The swinging half of a drone arm's folding hinge holds a 40 mm carbon tube, which starts 12.4 mm outboard of the hinge's datum, the axis it folds about, and turns on a bush 8.94 mm thick, 29 mm to one side of the tube's axis, between fixed cheeks 35 mm apart. When open, the fixed half's tongue covers the tube's other side out to 56 mm, its flanks reaching 16 mm past the tube's axis near the cheeks and 6 mm at the tip, and a nut sleeve with an M48 x 3 thread, from 72 mm outward when new and up to 5 mm further inboard with wear, and a cone of 3° a side inboard of it, 48 mm across at 66 mm and with its mouth at 28 mm when new, clamps both halves. The rotor lifts up to 255 N at 752 mm, in spray and dust, the tube must not turn in its seat, and 6,000 are needed a year.

The lift makes 192 N m at the hinge. At 6,000 a year this shape, part tube and part fork, is best die-cast, with the socket bored and the thread cut on a lathe and the cross holes reamed.

The socket is bored to 40.1 mm for a bonded tube. It can't be cast to size, as a core 72 mm long needs draft to pull out. The program draws the finished bore; the die's core must be 39.6 mm at the outer end and narrow inward by 0.5° a side, which leaves 0.25 to 0.9 mm a side to bore. Beyond 56 mm it is a closed ring, 28 mm long; inboard it is a trough, cut back on a ramp to match the tongue's flanks. A 5 mm cross hole at 61 mm takes a dowel, which stops the tube turning and backs up the glue.

Outside, a cone of 3° a side ends at 54 mm. From there to the thread the ring is relieved to 47.6 mm, so that the sleeve's cone wedges only the two hinge halves. The thread runs from 67 to 84 mm, which lets the sleeve move inboard as the cone wears. Two ears, 8 mm thick at the pin and 34.4 mm over their faces, fit between the cheeks with little side play. Paint covers the casting, except where it's masked.

The model, in CadQuery:

```python
"""Knuckle."""

import math
import cadquery as cq

TUBE_D = 40
HINGE_D = 48
PIN_DROP = 29
CHEEK_R = 9.5
EAR_R = 10
EAR_T = 8
EAR_FACE = 17.2
BUSH_D = 9
TONGUE_END, TONGUE_FLANK, KNUCKLE_START, KNUCKLE_END = 56, 6, 12, 84
FLANK_RAMP = 38
FLANK_DEEP = 16
DOWEL_X = 61
DOWEL_D = 5
SLEEVE_START = 28
TAKE_UP = 6
LOCK_THREAD = 66
LOCK_TAPER = 3
CONE_START = SLEEVE_START - TAKE_UP
CONE_END, RELIEF_D = TONGUE_END - 2, HINGE_D - 0.4  # the knuckle's cone stops short of its closed ring, so that the sleeve bears on the two halves alone
EAR_HEEL = (CONE_START + 0.5, -25)  # x and z of the corner where the knuckle's ears end
DRAFT = 0.6


def sin(angle):
    return math.sin(math.radians(angle))


def cos(angle):
    return math.cos(math.radians(angle))


def tan(angle):
    return math.tan(math.radians(angle))


def drafted(profile, half, taper=1):
    """An outline in xz, drawn both ways from its parting plane."""
    middle = profile.val()
    end = middle.offset2D(-half * tan(taper), "intersection")[0]
    ends = [end.translate(cq.Vector(0, side * half, 0)) for side in (-1, 1)]
    return cq.Workplane(obj=cq.Solid.makeLoft([ends[0], middle, ends[1]], True))


def spin(profile):
    """Revolves a profile of (radius, distance along the x axis)."""
    return cq.Workplane("XY").polyline([(x, r) for r, x in profile]).close().revolve(360, (0, 0, 0), (1, 0, 0))


def eye(radius, left, right, top):
    """An outline in xz: a round eye about the hinge pin, joined to a base from left to right."""
    touches = []
    for (x, z), side in ((left, -1), (right, 1)):
        reach, way = math.hypot(x, z + PIN_DROP), math.degrees(math.atan2(z + PIN_DROP, x))
        touches.append(way - side * math.degrees(math.acos(radius / reach)))
    far = sum(touches) / 2 + 180
    start, middle, end = [(radius * cos(a), radius * sin(a) - PIN_DROP) for a in (touches[0], far, touches[1])]
    return (
        cq.Workplane("XZ")
        .moveTo(*left)
        .lineTo(*start)
        .threePointArc(middle, end)
        .lineTo(*right)
        .lineTo(right[0], top)
        .lineTo(left[0], top)
        .close()
    )


def lock_cone(x, play=0.02):
    """A point on the slight cone by which the sleeve wedges the two halves together."""
    return HINGE_D / 2 + (LOCK_THREAD - x) * tan(LOCK_TAPER) - play, x


def fork_gap(half):
    """The room between the two ears, with draft toward the end that it opens to."""
    ends = [(x, half - x * tan(DRAFT)) for x in (-40, 40)]
    return (
        cq.Workplane("XY", origin=(0, 0, -60))
        .polyline(ends + [(x, -y) for x, y in ends[::-1]])
        .close()
        .extrude(60)
    )


def knuckle_casting():
    """The swinging half: a socket for the tube, threaded for the sleeve, with two ears on the pin."""
    r, bore = HINGE_D / 2, TUBE_D / 2 + 0.05
    ears = drafted(
        eye(EAR_R + 0.2, (KNUCKLE_START, -FLANK_DEEP), EAR_HEEL, 1 - FLANK_DEEP), EAR_FACE
    ).cut(fork_gap(EAR_FACE - EAR_T))
    body = spin([
        (bore, KNUCKLE_START), (r, KNUCKLE_START + 0.3), (r, CONE_START - 0.3),
        lock_cone(CONE_START + 1.5), lock_cone(CONE_END), (RELIEF_D / 2, CONE_END + 1.5),
        (RELIEF_D / 2, LOCK_THREAD - 0.5), (r, LOCK_THREAD), (r, KNUCKLE_END - 2),
        (r - 2, KNUCKLE_END), (bore, KNUCKLE_END),
    ])
    # the ramp on which tongue and knuckle part, from the cheeks outward
    tongue_room = cq.Workplane("XZ").polyline([
        (CHEEK_R, 0.2 - FLANK_DEEP),
        (CHEEK_R + FLANK_RAMP, 0.2 - TONGUE_FLANK),
        (TONGUE_END + 0.02, 0.2 - TONGUE_FLANK),
        (TONGUE_END + 0.02, r + 4),
        (CHEEK_R, r + 4),
    ]).close()
    socket = spin([(0, -15), (bore, -15), (bore, KNUCKLE_END - 0.5), (bore + 0.5, KNUCKLE_END), (0, KNUCKLE_END)])
    return body.cut(drafted(tongue_room, r + 4, -DRAFT)).union(ears).cut(socket)


def make_knuckle():
    bush = cq.Workplane("XZ").moveTo(0, -PIN_DROP).circle(BUSH_D / 2).extrude(30, both=True)
    dowel = cq.Workplane("XZ").moveTo(DOWEL_X, 0).circle(DOWEL_D / 2).extrude(30, both=True)
    return knuckle_casting().cut(bush).cut(dowel)


result = make_knuckle()
```
